The pump lever of a two-handled hydraulic tool needs a fixed pivot on the side of the tool's body. Distances are from the tool's long axis.

- Seat on the body: a flat Ø16 face at 22.5 mm, with a Ø12 H7 bore 14.5 mm deep. A Ø4 hole crosses the bore at 15 mm, parallel to the pivot.
- Pivot axis at 49.5 mm, square to the tool's axis, for a hardened Ø7.95 pin that turns.
- The lever is a channel, 12 mm wide inside, that straddles the lug and swings 24°. Its sides come no nearer than 35 mm. Its back lies 11 mm beyond the pivot, with 4 mm inside corner radii.
- Load: 400 N on the lever, 225 mm from the pivot, against a plunger 20 mm from it. The lug is pulled outward with 400 × 225 / 20 − 400 = 4,100 N, and pushed inward about as hard at the other end of the swing.
- Rain and dust, -10 to +50 °C.
- 5,000 a year.

Nearly all the load runs along the lug, in and out of the body, so a round stem with a shoulder suits it. The Ø15 shoulder takes the push. The pull is taken by a press fit, Ø12.035 in the H7 bore, and by a Ø4 spring pin through the cross hole. A heavy-duty pin holds 11.2 kN in double shear, so it could carry the 4.1 kN alone.

The weakest section is beside the Ø8 eye, with 61 mm²: 4,100 / 61 = 67 MPa. C45 carries that without heat treatment. It is turned from bar, then milled and drilled.

Flats 11 mm apart leave 0.5 mm a side inside the lever. They begin 33 mm from the tool's axis, before the lever's sides do. The nose ends 7.5 mm past the eye, and its 2 mm chamfers clear the lever's inside corners as it swings. A relief groove 2 mm wide behind the shoulder lets it seat flat.

The part in build123d (millimetres):

```python
"""Pivot lug. z runs outward from the shoulder, which sits 22.5 mm from the tool's axis."""

from build123d import *

LEAD = 0.5
NECK_W, NECK_DEEP = 2, 0.75  # relief groove behind the shoulder
LUG_FACE = 22.5
LUG_HOLE = 12
LUG_IN = 14
LUG_TIGHT = 0.035
LUG_PIN = 4
LUG_PIN_X = 15
PIVOT_X = 49.5
LUG_D = 15
LUG_ROUND = 10.5
FLATS, LUG_NOSE, LUG_CHAMFER = 11, 7.5, 2
EYE = 8
LUG_EYE = PIVOT_X - LUG_FACE
LUG_L = LUG_EYE + LUG_NOSE


def turned(outline):
    """Revolves the corners (diameter, z) or (diameter, z, fillet) about Z."""
    with BuildPart() as part:
        with BuildSketch(Plane.XZ) as section:
            Polygon(*[(d / 2, z) for d, z, *_ in outline], align=None)
            for d, z, radius in [corner for corner in outline if len(corner) == 3]:
                fillet(section.vertices().sort_by_distance((d / 2, z))[0], radius)
        revolve(axis=Axis.Z)
    return part.part


def ring(outer, inner, start, end):
    return turned([(inner, start), (outer, start), (outer, end), (inner, end)])


def neck(d, start=-NECK_W):
    """The relief groove behind the shoulder, in a stem of diameter d."""
    return ring(d + 1, d - 2 * NECK_DEEP, start, start + NECK_W)


LUG_OUTSIDE = [(LUG_HOLE - LEAD, -LUG_IN), (LUG_HOLE + LUG_TIGHT, 1 - LUG_IN), (LUG_HOLE + LUG_TIGHT, 0), (LUG_D, 0), (LUG_D, LUG_L)]

with BuildPart() as lug:
    add(turned([(0, -LUG_IN), *LUG_OUTSIDE, (0, LUG_L)]))
    add(neck(LUG_HOLE), mode=Mode.SUBTRACT)
    with BuildSketch(Plane.YZ):  # flats; the nose is chamfered to clear the lever's bends
        Polygon((FLATS / 2, LUG_ROUND), (LUG_D, LUG_ROUND), (LUG_D, LUG_L), (FLATS / 2 - LUG_CHAMFER, LUG_L), (FLATS / 2, LUG_L - LUG_CHAMFER), align=None)
        mirror(about=Plane.YZ)
    extrude(amount=LUG_D, both=True, mode=Mode.SUBTRACT)
    with Locations(Pos(Z=LUG_EYE) * Rot(X=90)):
        Hole(EYE / 2)
    with Locations(Pos(Z=LUG_PIN_X - LUG_FACE) * Rot(X=90)):
        Hole(LUG_PIN / 2)

result = lug.part
```
